Each of a rover's two drive gearmotors needs a mount to the tub floor. Take the motor's output axis and its front face as datum.

The face has a 32 mm pilot, 3 long, and four M5 threads at ±28 along the rover and ±15 in height. The floor lies 32 below the axis. A shim pack, 1.5 thick as a rule and 16 wide, goes between floor and mount to bring the shaft into line. M5 screws come up through the floor 18 in front of the face, at ±36 and ±64 along the rover; nobody can hold a nut above them. Their holes in the floor are 8.5 mm, under wide washers, so that the mount can be shifted into line.

A jaw coupling 55 in diameter turns on the shaft. It begins 7 in front of the face and runs on past the floor screws.

The motor weighs 4.4 kg and reacts 33 N m steadily, 68 at peak, in both directions. Damp gets in. Build quantity: 24 a year.

The awkward neighbour is the coupling. Its rim passes 27.5 mm below the axis, which is just where the top of a 3 mm foot lies once the shim is in. A foot right across would rub. So the bracket stands on two feet with a 32 mm gap, and the coupling turns between them, about 4 mm clear of their edges and of the upright.

It is one L-shaped piece of 3 mm S355, laser-cut, bent and zinc plated. Both feet point forward under the coupling and are 26 mm long, which covers the shims. The upright is 150 wide, so the screws can stand far apart. At 68 N m the outermost sees 68,000 × 64 / (2 × (64² + 36²)) = 404 N, little for an M5.

Clinch nuts in the feet let the screws be tightened from below after the motor is lined up. The pilot hole is 32.3 mm, and the four motor screws have normal clearance. They must have button heads: these are 2.75 mm high and stop 1.25 mm short of the coupling, where a cap head, 5 mm high, would graze its rim.

The model, in build123d:

```python
"""Motor bracket. Its upright lies on the gearmotor's face, z = 0; its two feet point outward, one on each side of the coupling."""

from build123d import *

BELLY_Z = 130
PAN_T = 3
PAN_R = 4
FLOOR_Z = BELLY_Z + PAN_T
TYRE_D = 330
AXLE_Z = TYRE_D / 2
MOTOR_SCREW_PITCH = (56, 30)
MOTOR_PILOT = 32
BRACKET_T, BRACKET_LENGTH, BRACKET_FOOT, BRACKET_HEIGHT = 3, 150, 26, 60
BRACKET_SCREW_X, BRACKET_SCREW_Y = 18, (-64, -36, 36, 64)
BRACKET_GAP = 32  # between the bracket's two feet, where the coupling turns
SHIM_T = 1.5
CLEAR = {2: 2.4, 2.5: 2.9, 3: 3.4, 4: 4.5, 5: 5.5, 6: 6.6, 8: 9}
CLINCH = {3: (4.2, 6.3, 1.5), 4: (5.4, 7.9, 2), 5: (6.4, 8.7, 2)}
Y = Vector(0, 1, 0)
Z = Vector(0, 0, 1)
BELOW = (Align.CENTER, Align.CENTER, Align.MAX)
SIDES = (-1, 1)


def grid(dx, dy):
    return [(i * dx / 2, j * dy / 2) for i in SIDES for j in SIDES]


def level(points, z, frame=Location()):
    return [(frame * Pos(x, y, z)).position for x, y in points]


def facing(point, out):
    return Plane(origin=point, z_dir=out).location


def holes(points, out, d, depth):
    """Plain holes into the face that looks along out."""
    with Locations(*[facing(p, out) for p in points]):
        Cylinder(d / 2, depth, align=BELOW, mode=Mode.SUBTRACT)


def nut_seats(rows, t):
    """Holes for clinch nuts. A row gives their size, their seats on the sheet's far face, and the way that face looks."""
    for size, points, out in rows:
        holes(points, out, CLINCH[size][0], t)


def strip(points, t, r):
    """The section of a bent sheet: one face runs through the points, and the metal lies to their left."""
    outer = [Vector(*p) for p in points]
    lefts = [Z.cross(b - a).normalized() for a, b in zip(outer, outer[1:])]
    mitres = [lefts[0], *[(a + b) / (1 + a.dot(b)) for a, b in zip(lefts, lefts[1:])], lefts[-1]]
    inner = [p + m * t for p, m in zip(outer, mitres)]
    with BuildSketch() as section:
        Polygon(*[(p.X, p.Y) for p in outer + inner[::-1]], align=None)
        for k in range(1, len(outer) - 1):
            turns_left = lefts[k - 1].cross(lefts[k]).Z > 0
            fillet(section.vertices().sort_by_distance(outer[k])[0], r + t if turns_left else r)
            fillet(section.vertices().sort_by_distance(inner[k])[0], r if turns_left else r + t)
    return section.sketch


def bent(plane, points, t, r, width):
    extrude(plane * strip(points, t, r), width / 2, both=True)


def flange(a, b, t, r, height, web=Plane.XY):
    """Bends a flange up from a web, along the edge a to b of its anticlockwise outline."""
    a, b = Vector(*a), Vector(*b)
    out = (b - a).cross(Z).normalized()
    across = Plane(web.location * Plane((a + b) / 2, x_dir=out, z_dir=out.cross(Z)).location)
    bent(across, [(-r - t - 1, 0), (0, 0), (0, height)], t, r, (b - a).length)


BRACKET_BOTTOM = FLOOR_Z + SHIM_T - AXLE_Z
BRACKET_NUTS = [(5, [(y, BRACKET_BOTTOM + BRACKET_T, BRACKET_SCREW_X) for y in BRACKET_SCREW_Y], Y)]

bottom = BRACKET_BOTTOM
with BuildPart() as bracket:
    with BuildSketch():
        with Locations((0, bottom + PAN_R + BRACKET_T)):
            Rectangle(BRACKET_LENGTH, BRACKET_HEIGHT - PAN_R - BRACKET_T, align=(Align.CENTER, Align.MIN))
    extrude(amount=BRACKET_T)
    for start, end in ((-BRACKET_LENGTH / 2, -BRACKET_GAP / 2), (BRACKET_GAP / 2, BRACKET_LENGTH / 2)):
        flange((start, bottom), (end, bottom), BRACKET_T, PAN_R, BRACKET_FOOT)
    holes([(0, 0, BRACKET_T)], Z, MOTOR_PILOT + 0.3, BRACKET_T)
    holes(level(grid(*MOTOR_SCREW_PITCH), BRACKET_T), Z, CLEAR[5], BRACKET_T)
    nut_seats(BRACKET_NUTS, BRACKET_T)

result = bracket.part
```
